On each side of the robot, one arm carries a drive wheel and a rear caster and rocks between them. Left and right should be the same piece; we need 2,000 a year.

Measure back from the wheel's axis and up from the ground.
- Wheel unit: axis at 0/100, pilot 110, flange 145, eight M6 on a 130 circle. The wheel's middle is 75 mm outboard of the arm's.
- Pivot: 25 mm pin at 170/85, between plates 64 apart. Bushes are 25 × 28, 21.5 long, with flanges 1.5 thick; allow a 1 mm shim and 0.5 play at each end.
- Caster: centre 385, top 105, plate 100 across by 80 along, M8 at 80 × 60. It swivels, and its wheels trail by 18.
- Stops for 2.7° of swing: steel edges at 86 to 96, 64 high, and at 311 to 316, 98 high.

At worst, the wheel bears 3.4 kN and the caster 2.7.

The wheel stands 75 mm to one side, so it twists its arm with 3.4 kN × 75 = 255 N m. That arm stays solid, 17 thick and about 75 high at the hub, where the twist gives roughly 40 MPa. The caster's swivel stands in the arm's own plane, but its wheels can trail 18 mm to one side and twist its arm with 2.7 kN × 18 = 49 N m. That is a fifth of the wheel's twist and gives under 40 MPa, so this arm is recessed to an 8 mm web.

Ductile iron, sand-cast, puts ring, hub and caster pad into one piece. The parting runs through the middle and both halves are alike, so one pattern serves left and right.

The hub is 58 long: 64 less flanges, shims and play. Its bushes sit about 40 apart and turn both twists, 304 N m at most, into 7.6 kN each. With half the pivot's load that makes 10.7 kN, or 20 MPa on the bush.

Stock of 2 mm on ring, hub and two stop pads, and of 4 on the caster pad, is machined off. The pads, at 68 and 105 high, meet the steel edges at 2.7°. The rear pad is milled from 305 on, so at full swing the cast lip before it clears the edge at 311 by 5 mm. Milled only from 310 on, it would leave just 0.2 mm, and an edge welded 0.5 mm further forward would stop the arm at 2°. Both axes are bored in one set-up, so the wheel runs true to the pivot.

The part in build123d (millimetres):

```python
"""Rocker."""

import functools
import math
from build123d import *

WHEEL_D = 200
AXLE_Z = WHEEL_D / 2
WALL_Y = (-430, 311)
CROSS_RIB_Y = 86
REAR_BULKHEAD_Y = WALL_Y[1]
CASTER_H = 105
CASTER_PLATE = (100, 80, 6)
CASTER_HOLES = (80, 60)
ROCKER_T = 20
ROCKER_RING_R = 74
ROCKER_HUB = (48, 58)
ROCKER_UNDER, ROCKER_PAD_T, REAR_CASTER_Y = 68, 15, 385
PIVOT = (170, 85)
PIVOT_D = 25
REDUCER_PILOT = 110
REDUCER_BOLT_R = 65
REDUCER_BOLTS = 8
LEAD_IN = 0.5  # at the mouth of a bore
UP = (Align.CENTER, Align.CENTER, Align.MIN)
BOTH = (1, -1)


def tan(degrees):
    return math.tan(math.radians(degrees))


def polar(radius, degrees, centre=(0, 0)):
    return (centre[0] + radius * math.cos(math.radians(degrees)), centre[1] + radius * math.sin(math.radians(degrees)))


def circle_of(radius, count, start=0, centre=(0, 0)):
    return [polar(radius, start + 360 * k / count, centre) for k in range(count)]


def grid(across, along, centre=(0, 0)):
    return [(centre[0] + i * across / 2, centre[1] + j * along / 2) for i in BOTH for j in BOTH]


def level(z):
    return Plane.XY.offset(z)


def end_plane(y):
    """Sketches on it are drawn in x and z; it faces -y."""
    return Plane.XZ.offset(-y)


def lead_in(diameter):
    """The chamfer of a bore whose mouth is at z = 0 and looks up, to be subtracted."""
    return turned([(0, 0), (diameter / 2 + LEAD_IN, 0), (diameter / 2 - LEAD_IN, -2 * LEAD_IN), (0, -2 * LEAD_IN)])


def mouths(places, low, high):
    """Both ends of holes along z, each facing out."""
    return [Plane((x, y, z), x_dir=(1, 0, 0), z_dir=(0, 0, way)) for x, y in places for z, way in ((low, -1), (high, 1))]


def turned(points):
    """A section of (radius, z) points, swung about z."""
    with BuildPart() as body:
        with BuildSketch(Plane.XZ):
            Polygon(*points, align=None)
        revolve(axis=Axis.Z)
    return body.part


REDUCER_HOLES = circle_of(REDUCER_BOLT_R, REDUCER_BOLTS, 22.5)
ROCKER_BUSH = (PIVOT_D, 28, 21.5, 35)  # bore, seat, length, flange
ROCKER_ARM_T, ROCKER_WEB_T, CAST_FILLET = 17, 8, 2
ROCKER_ARM = [(35, 160), (60, ROCKER_UNDER - 2), (PIVOT[0] + 50, ROCKER_UNDER - 2), (298, CASTER_H - 2), (REAR_CASTER_Y + 36, CASTER_H - 2), (REAR_CASTER_Y + 36, 122), (335, 142), (PIVOT[0], 136)]
ROCKER_POCKET = [(222, 84), (298, 119), (298, 128), (222, 124)]  # the wheel's arm is solid, as it is twisted
ROCKER_PADS = [(CROSS_RIB_Y + 5, ROCKER_UNDER), (REAR_BULKHEAD_Y + 4, CASTER_H)]  # milled faces that meet the stops; each starts 5 or more before its steel edge
ROCKER_PAD_W = 20


def rocker_casting(stock=0, bore=None):
    """Drawn with x back from the wheel's axis, y up from the ground and z across; the mould's parting is at z = 0. Stock lies on the machined faces."""
    with BuildPart() as half:
        with BuildSketch():
            Polygon(*ROCKER_ARM, align=None)
        extrude(amount=ROCKER_ARM_T / 2, dir=(0, 0, 1), taper=2)
        with BuildSketch(level(ROCKER_WEB_T / 2)) as recess:
            Polygon(*ROCKER_POCKET, align=None)
            fillet(recess.vertices(), 4)
        extrude(amount=ROCKER_ARM_T, taper=-15, mode=Mode.SUBTRACT)
        fillet(half.faces().filter_by(Plane.XY).group_by(Axis.Z)[1].edges(), CAST_FILLET)
        for centre, radius, height in (((0, AXLE_Z), ROCKER_RING_R, ROCKER_T / 2), (PIVOT, ROCKER_HUB[0] / 2, ROCKER_HUB[1] / 2)):
            with Locations(centre):
                Cone(radius, radius - (height + stock) * tan(2), height + stock, align=UP)
            fillet([edge for edge in half.edges(Select.NEW) if edge.center().Z > 1], CAST_FILLET)
        with BuildSketch():
            with Locations((REAR_CASTER_Y, CASTER_H - 2 * stock)):
                Rectangle(CASTER_PLATE[1], ROCKER_PAD_T + 2 * stock, align=(Align.CENTER, Align.MIN))
        extrude(amount=CASTER_PLATE[0] / 2, taper=1.5)
        fillet([edge for edge in half.edges(Select.NEW) if edge.center().Z > ROCKER_ARM_T / 2 - 0.1], CAST_FILLET)
        if bore:
            with Locations((0, AXLE_Z)):
                Cone(bore / 2, bore / 2 + 0.7, 20, align=UP, mode=Mode.SUBTRACT)
        mirror(about=Plane.XY)
    return half.part


ROCKER_PAD_HOLES = [(y, z) for z, y in grid(*CASTER_HOLES, (0, REAR_CASTER_Y))]


@functools.cache
def make_rocker():
    """Carries a wheel unit at one end and a rear caster at the other; both sides take the same piece."""
    with BuildPart() as rocker:
        add(rocker_casting(2))
        with Locations((0, AXLE_Z, ROCKER_T / 2), (0, AXLE_Z, -ROCKER_T / 2 - 5)):
            Cylinder(ROCKER_RING_R + 1, 5, align=UP, mode=Mode.SUBTRACT)
        with Locations((*PIVOT, ROCKER_HUB[1] / 2), (*PIVOT, -ROCKER_HUB[1] / 2 - 5)):
            Cylinder(ROCKER_HUB[0], 5, align=UP, mode=Mode.SUBTRACT)
        with Locations((REAR_CASTER_Y, CASTER_H)):
            Box(CASTER_PLATE[1] + 2, 10, CASTER_PLATE[0] + 2, align=(Align.CENTER, Align.MAX, Align.CENTER), mode=Mode.SUBTRACT)
        with Locations(*ROCKER_PADS):
            Box(ROCKER_PAD_W, 10, 2 * ROCKER_ARM_T, align=(Align.CENTER, Align.MAX, Align.CENTER), mode=Mode.SUBTRACT)
        with Locations((0, AXLE_Z)):
            Cylinder(REDUCER_PILOT / 2, 40, mode=Mode.SUBTRACT)
            with Locations(*REDUCER_HOLES):
                Cylinder(3, 40, mode=Mode.SUBTRACT)
        with Locations(PIVOT):
            Cylinder(ROCKER_BUSH[1] / 2, 80, mode=Mode.SUBTRACT)
        for centre, seat, length in (((0, AXLE_Z), REDUCER_PILOT, ROCKER_T), (PIVOT, ROCKER_BUSH[1], ROCKER_HUB[1])):
            with Locations(*mouths([centre], -length / 2, length / 2)):
                add(lead_in(seat), mode=Mode.SUBTRACT)
        with Locations(end_plane(CASTER_H)):
            with Locations(*ROCKER_PAD_HOLES):
                Cylinder(4, 2 * ROCKER_PAD_T + 2, mode=Mode.SUBTRACT)
    return rocker.part


result = make_rocker()
```
